- Forms the belly of a 958 g quadcopter and cools its electronics in the rotors' wash. Datum: x forward, y left, z up from the belly's underside.
- Heat: a processor, 5 W, 14 mm square at (7, 0), underside at z 6.0; motor bridges, 12 W in all, through the underside of their board at z 7.4, at (51.3, ±13.8).
- Thermal pads (6 W/mK, 1.2 mm, to be squeezed to 0.9): one 12 x 12 at the processor, two 15 x 6 at the bridges.
- Frame: bosses end at z 9.3 at (22.5, ±22.8) and (-29.5, ±22.7), for 1.6 mm screws. Side seam at z 10.8, half width 20.5 at the tail end (x -53) and 25 to 26.5 from x -43 forward.
- Chin cover in front: seam across x 61 to y ±18.5, then back to (45, ±27.5).
- Looking down through it: cameras at x 29 and -16 (flange 14, barrel 10.1), lamps at x 49 (plate 22 x 10), a height sensor at x -35 (20 x 9, behind two D-shaped windows, 1.2 thick, each 10.1 along x and from y 0.7 to 11.25 on its side).
- Rubber pads, 21 x 5, at (-27.5, ±17.5).
- 150,000 a year.

17 W has to spread from three small spots over the whole belly, through a part full of windows. Die-cast A380 conducts well and gives fins, windows and screw seats in one shot.

The floor is 3.1 mm thick. Pedestals rise to z 5.1 under the processor and z 6.5 under the bridges, which squeezes every pad to 0.9 mm. The drop across the processor's pad is 5 x 0.0009 / (6 x 0.000144) = 5 K, and across the bridges' pair about 10 K.

Outside, grooves 1.7 mm wide and 1.7 deep run lengthwise at 3.05 pitch, leaving 1.4 mm of floor. They stop short of cameras, lamps and the sensor's windows, which sit in recesses inside rims 0.45 mm proud.

Grooves and pockets have at least 2 degrees of draft. The windows widen both ways from z 2.4, where the dies meet. Screw heads sit in wells. The outside is painted.

CAD program (CadQuery, mm):

```python
"""Heat sink."""

import math
import cadquery as cq

CAST_WALL = 1.3
CLEAR = 1.9
WELL = 3.4
BOSS = 3.8
BELLY_SEAM = 10.8
STEP_X = 84
BELLY = [(-53, 20.5, 18, 6.5), (-49, 23.3, 19.5, 2.6), (-43, 24.9, 20.8, 0), (-16, 25.8, 21, 0), (42, 26.5, 20.4, 0), (56, 26.5, 19.6, 0),
         (66, 26.5, 17.5, 0), (77, 26.5, 15.5, 2.2), (STEP_X, 26.5, 15, 4.5)]
SINK_FRONT = [(61, 18.5), (45, 27.5)]  # seam between heat sink and chin cover
SINK_FLOOR, FIN_PITCH, FIN_GAP, FIN_DEPTH, RIM_H = 3.1, 3.05, 1.7, 1.7, 0.45
SINK_DRAFT, SINK_PARTING = 2, 2.4  # of its grooves, pockets and windows; the height where the dies meet in the windows
POSTS = [(22.5, 23.3), (-29.5, 23.2)]  # the frame's posts; the heat sink's screws lie 0.5 nearer the middle
SINK_SCREWS, SINK_SEAT = [(x, y - 0.5) for x, y in POSTS], 8
DOWN_EYES = [29, -16]
LAMP_X = 49
WINDOW_X = -35
PAD = (-27.5, 17.5)
BOARD_Z = 7.4
BRIDGE_PAD = (51.3, 13.8, 15, 6)
PAD_T = 1.2
PAD_SQUEEZE = 0.3
CHIP_X = 7


def tan(degrees):
    return math.tan(math.radians(degrees))


def outline(corners, plane="XY", offset=0.0):
    """A closed wire through corners (u, v) or (u, v, radius)."""
    points, turns = [cq.Vector(*c[:2]) for c in corners], []
    for k, (p, corner) in enumerate(zip(points, corners)):
        back, on = (points[k - 1] - p).normalized(), (points[(k + 1) % len(points)] - p).normalized()
        half, r = back.getAngle(on) / 2, corner[2] if len(corner) > 2 else 0
        turns.append([p + back * (r / math.tan(half)), p + (back + on).normalized() * (r / math.sin(half) - r), p + on * (r / math.tan(half))] if r else [p])
    wire = cq.Workplane(plane).workplane(offset=offset).moveTo(turns[0][0].x, turns[0][0].y)
    for k, turn in enumerate(turns):
        if k:
            wire = wire.lineTo(turn[0].x, turn[0].y)
        if len(turn) > 1:
            wire = wire.threePointArc((turn[1].x, turn[1].y), (turn[2].x, turn[2].y))
    return wire.close()


def inward(corners):
    """The inward normal of each side."""
    points = [cq.Vector(*c[:2]) for c in corners]
    sides = list(zip(points, points[1:] + points[:1]))
    turn = math.copysign(1, sum(a.cross(b).z for a, b in sides))
    return [cq.Vector(0, 0, turn).cross((b - a).normalized()) for a, b in sides]


def inset(corners, by):
    """The same outline with its sides moved in by one amount, or by one for each side."""
    normals, by, moved = inward(corners), by if isinstance(by, list) else [by] * len(corners), []
    for k, corner in enumerate(corners):
        m, n = normals[k - 1], normals[k]
        cross = m.cross(n).z
        if abs(cross) < 0.15:
            shift = (m + n) * ((by[k - 1] + by[k]) / 2 / (1 + m.dot(n)))
        else:
            shift = cq.Vector(by[k - 1] * n.y - by[k] * m.y, by[k] * m.x - by[k - 1] * n.x) * (1 / cross)
        convex = n.dot(cq.Vector(*corners[k - 1][:2]) - cq.Vector(*corner[:2])) > 0
        radius = [max(r - by[k] * (1 if convex else -1), 0.25) for r in corner[2:] if r]
        moved.append((corner[0] + shift.x, corner[1] + shift.y, *radius))
    return moved


def about_x(half):
    """A plan outline from its left half."""
    return [*half, *((u, -v, *r) for u, v, *r in half[::-1] if v)]


def about_z(half):
    """A cross-section from its left half."""
    return [*half, *((-u, v, *r) for u, v, *r in half[::-1] if u)]


def oblong(x0, x1, y0, y1, r=0):
    return [(x0, y0, r), (x1, y0, r), (x1, y1, r), (x0, y1, r)]


def prism(corners, z0, z1, draft=0.0, plane="XY"):
    """The outline at z0, drawn to z1 and leaning in by the draft."""
    if not draft:
        return outline(corners, plane, z0).extrude(z1 - z0)
    ends = [outline(corners, plane, z0).val(), outline(inset(corners, abs(z1 - z0) * tan(draft)), plane, z1).val()]
    return cq.Workplane(obj=cq.Solid.makeLoft(ends, True))


def block(x0, x1, y0, y1, z0, z1, draft=0.0, r=0):
    return prism(oblong(x0, x1, y0, y1, r), z0, z1, draft)


def peg(d, z0, z1, at, draft):
    """A round peg of diameter d at z0, drawn to z1 and leaning in by the draft."""
    length = abs(z1 - z0)
    return cq.Workplane(obj=cq.Solid.makeCone(d / 2, d / 2 - length * tan(draft), length, cq.Vector(*at, z0), cq.Vector(0, 0, z1 - z0)))


def spun(profile, x):
    """A profile (r, z) or (r, z, radius) turned about the upright axis at x."""
    return outline(profile, "XZ").revolve(360, (0, 0, 0), (0, 1, 0)).translate((x, 0, 0))


def both(shape):
    return shape.mirror("XZ", union=True)


def skin(sections, wall=0.0, ends=(0, 0)):
    """A body along X through sections (x, corners), or the room inside a wall; ends moves the first and the last section along X."""
    def middle(c, i):
        return (cq.Vector(*c[i][:2]) + cq.Vector(*c[(i + 1) % len(c)][:2])) * 0.5

    wires = []
    for k, (x, corners) in enumerate(sections):
        if wall:
            near = [s for s in sections[max(k - 1, 0):k + 2] if s[0] != x]
            slopes = [sum(abs(n.dot(middle(c, i) - middle(corners, i)) / (u - x)) for u, c in near) / len(near) for i, n in enumerate(inward(corners))]
            corners = inset(corners, [wall * math.hypot(1, s) for s in slopes])
        wires.append(outline(corners, "YZ", x + (ends[0] if k == 0 else ends[1] if k == len(sections) - 1 else 0)).val())
    return cq.Workplane(obj=cq.Solid.makeLoft(wires, True))


def side_view(corners):
    """A prism right across the body from its side view (x, z)."""
    return prism(corners, -40, 40, plane="XZ")


def belly(wall=0.0):
    sections = [(x, about_z([(rim + 0.1, BELLY_SEAM + 4), (rim - 0.05, BELLY_SEAM - 1.3, 1), (y, z, 1.5)])) for x, rim, y, z in BELLY]
    return skin(sections, wall, (wall, 1) if wall else (0, 0))


def sink_side():
    return prism(about_x([*SINK_FRONT, (45, 40), (-70, 40)]), -5, BELLY_SEAM)


def stadium(x, y, long, wide):
    """A slot across the aircraft."""
    return oblong(x - wide / 2, x + wide / 2, y - long / 2, y + long / 2, wide / 2 - 0.02)


def fin_gaps():
    """Each gap between fins as (y, from x, to x); they stop short of the sensors' rings."""
    gaps = []
    for k in range(-6, 7):
        y, stops = k * FIN_PITCH, []
        if abs(k) < 4:
            ring = math.sqrt(9.9 ** 2 - min(abs(y), 9.5) ** 2) - 0.2
            stops = [(WINDOW_X - 6.6, WINDOW_X + 6.6), *((x - ring, x + ring) for x in DOWN_EYES[::-1]), (LAMP_X - 6.8, LAMP_X + 6.8)]
        elif abs(k) == 4:
            stops = [(WINDOW_X - 5.5, WINDOW_X + 5.5), (LAMP_X - 4.5, LAMP_X + 4.5)]
        else:
            stops = [(PAD[0] - 12.2, PAD[0] + 12.2)]
        ends = [-51 if abs(k) < 6 else -41, *(x for stop in stops for x in stop), 64]
        gaps += [(y, a, b) for a, b in zip(ends[::2], ends[1::2]) if b - a > 2.2]
    return gaps


def ir_half(by):
    return [(WINDOW_X - 5.1 + by, 0.65 + by / 2, 0.3), (WINDOW_X + 5.1 - by, 0.65 + by / 2, 0.3), (WINDOW_X + 5.1 - by, 11.3 - by, 5 - by), (WINDOW_X - 5.1 + by, 11.3 - by, 5 - by)]


sink = belly().intersect(sink_side()).intersect(side_view([(-52.4, -5), (70, -5), (70, 20), (-53.3, 20)]))
sink = sink.cut(belly(CAST_WALL).intersect(side_view([(-51.4, 7.9), (-43, SINK_FLOOR), (70, SINK_FLOOR), (70, 20), (-51.9, 20)])))

floor = side_view([(-56, 8.9), (-43, FIN_DEPTH), (70, FIN_DEPTH), (70, 20), (-56, 20)])
grooves = cq.Workplane("XY")
for y, a, b in fin_gaps():
    groove = oblong(a, b, y - FIN_GAP / 2, y + FIN_GAP / 2, FIN_GAP / 2 - 0.02)
    grooves.add(prism(inset(groove, -tan(SINK_DRAFT)), -1, 7, SINK_DRAFT).cut(floor))
sink = sink.cut(grooves)

sink = sink.union(block(CHIP_X - 7, CHIP_X + 7, -7, 7, SINK_FLOOR - 0.2, BOARD_Z - 2.3, 5, 1.5))  # pedestal under the processor
x, y, long, wide = BRIDGE_PAD
sink = sink.union(both(block(x - long / 2, x + long / 2, y - wide / 2, y + wide / 2, BOARD_Z - PAD_T + PAD_SQUEEZE, SINK_FLOOR - 0.2, -3, 1)))  # and under the motor bridges

for x in DOWN_EYES:  # rims round the cameras, the lamps and the window
    sink = sink.union(spun([(7, 0.2), (7, -RIM_H), (8.4, -RIM_H, 0.4), (8.8, 0.2)], x))
sink = sink.union(prism(stadium(LAMP_X, 0, 24.6, 12.6), 0.2, -RIM_H, 25))
sink = sink.union(prism(stadium(WINDOW_X, 0, 24.8, 12.6), 0.2, -RIM_H, 25))

for at in SINK_SCREWS:
    sink = sink.union(both(peg(5.8, SINK_SEAT + CAST_WALL, 3, at, -3).intersect(belly(0.6))))
    sink = sink.cut(both(peg(BOSS + 0.1, SINK_SEAT + CAST_WALL, 12, at, -3)))
    sink = sink.cut(both(peg(WELL + 0.1, SINK_SEAT, -1, at, -3)))
    sink = sink.cut(both(cq.Workplane("XY", origin=(*at, 6)).circle(CLEAR / 2).extrude(5)))

for x in DOWN_EYES:
    sink = sink.cut(spun([(0, -1), (7.4, -1), (7.1, 1.6), (0, 1.6)], x))
sink = sink.cut(prism(stadium(LAMP_X, 0, 22.2, 10.2), 1.2, -1, -SINK_DRAFT))
sink = sink.cut(both(prism(ir_half(0), 1.4, -1, -SINK_DRAFT)))
sink = sink.cut(both(block(PAD[0] - 10.6, PAD[0] + 10.6, PAD[1] - 2.6, PAD[1] + 2.6, 1.2, -1, -SINK_DRAFT, 1.6)))

for z in (1, 4):  # the windows widen both ways from the parting
    for x in DOWN_EYES:
        sink = sink.cut(peg(10.2, SINK_PARTING, z, (x, 0), -SINK_DRAFT))
    sink = sink.cut(prism(stadium(LAMP_X, 0, 20.6, 8.6), SINK_PARTING, z, -SINK_DRAFT))
    sink = sink.cut(both(prism(ir_half(1.1), SINK_PARTING, z, -SINK_DRAFT)))

result = sink
```
